- A telescope cradle tilts on a motor that should carry no standing load. Castings vary, so each cradle is balanced after it is built.
- This part goes on the flat back of each telescope, 111 mm behind the tilt axis, and should add about 0.03 N m there. It must also allow a fine trim up and down, and be easy to make a little larger or smaller.
- Fixing points: two M4 threads, 8 deep, 32 mm apart on a level line.
- Free area: 60 wide and 50 high, centred between the threads.
- Outdoors, in rain and sun; seen from behind.
- 24 a year.

At 111 mm, 0.03 N m asks for about 28 g. In aluminium that would be almost three times as thick for the same area, so I use steel: a 48 x 30 mm plate of S235, 3 mm thick, which weighs 30 g with its slots.

The two slots are 4.5 wide and 18 long and stand upright on the 32 mm spacing. With M4 screws the plate slides almost 7 mm up or down from the middle, which trims the balance when the telescopes point upward. The coarse step is the outline itself. It is laser-cut from sheet, so another size for an odd cradle is a changed contour and no new tool.

Corners are rounded to 4 mm, the edges are tumbled, and paint keeps off the rust.

CAD program (build123d, mm):

```python
"""Counterweight. Cut to the size that balances the cradle as built; its slots give the fine trim"""

from build123d import *

CLEAR = {2: 2.4, 2.5: 2.9, 3: 3.4, 4: 4.5, 5: 5.5, 6: 6.6, 8: 9}


def both(size, middle=0):
    return middle - size, middle + size


WEIGHT_SIZE = (48, 30, 3)
WEIGHT_SCREWS = [(x, 0) for x in both(16)]

with BuildPart() as weight:
    with BuildSketch():
        RectangleRounded(*WEIGHT_SIZE[:2], 4)
        with Locations(*WEIGHT_SCREWS):
            SlotOverall(18, CLEAR[4], rotation=90, mode=Mode.SUBTRACT)
    extrude(amount=WEIGHT_SIZE[2])

result = weight.part
```
